A vertical tool spindle hangs in a welded frame at the end of a balancing arm. We need the frame's top and bottom plate, 120 a year; one drawing should serve both.

From the spindle's axis, x rearward: the bearing housing has a 178 flange, eight M10 screws on a 150 circle (the first at 22.5°) and a spigot 114.9 across and 15 long. The spigot passes through the plate and must stand 3 mm out of it to centre the next part. A 15 mm back plate is welded on from x 92 to 107, and two 8 mm side plates with their outer faces at y ±103, from x 8 to 103. A sheet cover wraps round the rims of both plates. A 4 mm hose needs a grommeted 14 mm hole, clear of the flange. The load tilts the spindle with 0.59 kN m.

Both plates must line up two bearings, yet the frame is welded. So the plate is laser-cut from S355 and machined after welding. The model shows it finished. The blank is cut from 15 mm plate with a 110 bore, which leaves 2.5 mm all round the bore and 3 mm of thickness to machine; cut to the model's sizes, it could no longer be brought into line. The housing's flange seats inside the frame, so 1 mm is milled off there, as far as the side and back plates, and 2 mm off the whole outer face. Under and behind those plates 13 mm stay, which the model leaves out; the side and back plates are made 2 mm less high, so that the two seats keep their distance. The eight screw holes are left out of the blank and drilled from the finished bore, as they give an M10 screw only 0.5 mm all round.

The spigot sets the thickness: 15 less 3 is 12 mm. The bore is 115, which centres the housing within 0.1, and eight 11 mm holes pass its screws.

The front is a half circle of 103 radius, and the sides run straight back to x 126, flush with the side plates. The rear corners have a radius of 23, so the sheet cover follows the rim in easy bends. The plate reaches 19 mm past the back plate, which leaves room for its outer weld.

The hose hole is at x 70, y 72. There its edge is 93 mm from the axis, 4 mm clear of the flange, and it lies inside both the side and the back plate.

The model, in build123d:

```python
"""Wrist plate, as machined after welding."""

import math
from collections import namedtuple
from build123d import *

EIGHT = [22.5 + 45 * k for k in range(8)]
YOKE_BACK = 126
YOKE_T = 12
WRIST_R = 103
WRIST_CORNER = 23
WRIST_HOSE, WRIST_HOSE_D = (70, 72), 14
SPIGOT_D = 115
HOUSING_PCD = 150
Z = Vector(0, 0, 1)
Drilled = namedtuple("Drilled", "at along d depth blind thread pitch thread_depth sink ream", defaults=(False, 0, 0, 0, 0, False))


def polar(diameter, angle, z=0):
    return diameter / 2 * math.cos(math.radians(angle)), diameter / 2 * math.sin(math.radians(angle)), z


def half_section(*corners):
    """The sketch of a turned piece from its corners: (diameter, z) or (diameter, z, chamfer)."""
    points = [Vector(c[0] / 2, c[1]) for c in corners]
    rim = []
    for k, (corner, here) in enumerate(zip(corners, points)):
        beside = points[k - 1], points[(k + 1) % len(points)]
        rim += [here + (p - here).normalized() * corner[2] for p in beside] if corner[2:] else [here]
    with BuildSketch(Plane.XZ) as section:
        Polygon(*rim, align=None)
    return section.sketch


def outline(*corners):
    """A flat sketch from its corners: (x, y) or (x, y, radius)."""
    with BuildSketch() as flat:
        Polygon(*[c[:2] for c in corners], align=None)
        for x, y, radius in [c for c in corners if c[2:]]:
            fillet(flat.vertices().sort_by_distance((x, y, 0))[0], radius)
    face = flat.sketch.face()
    return face if face.normal_at().Z > 0 else -face


def drill(holes):
    """Takes the holes out of the piece that is being built."""
    for h in holes:
        mouth = h.thread or h.d
        corners = [(0, 0), (h.sink, 0), (mouth, (h.sink - mouth) / 2)] if h.sink else [(0, 0), (mouth, 0)]
        if h.thread:
            corners += [(h.thread, h.thread_depth)] + [(h.d, h.thread_depth)] * (h.depth > h.thread_depth)
        corners += [(h.d, h.depth)] * (h.depth > h.thread_depth) + [(0, h.depth + 0.3 * h.d * h.blind)]
        place = Plane(h.at, z_dir=h.along)
        revolve(place * half_section(*corners), Axis(h.at, h.along), mode=Mode.SUBTRACT)


YOKE_PLATE_HOLES = [Drilled(polar(HOUSING_PCD, a, YOKE_T), -Z, 11, YOKE_T) for a in EIGHT]
WRIST_PLATE_HOLES = YOKE_PLATE_HOLES + [Drilled((*WRIST_HOSE, YOKE_T), -Z, WRIST_HOSE_D, YOKE_T)]
radius = WRIST_R
corner = WRIST_CORNER
holes = WRIST_PLATE_HOLES

with BuildPart() as plate:
    with BuildSketch():
        Circle(radius)
        add(outline((0, -radius), (YOKE_BACK, -radius, corner), (YOKE_BACK, radius, corner), (0, radius)))
        Circle(SPIGOT_D / 2, mode=Mode.SUBTRACT)
    extrude(amount=YOKE_T)
    drill(holes)

result = plate.part
```
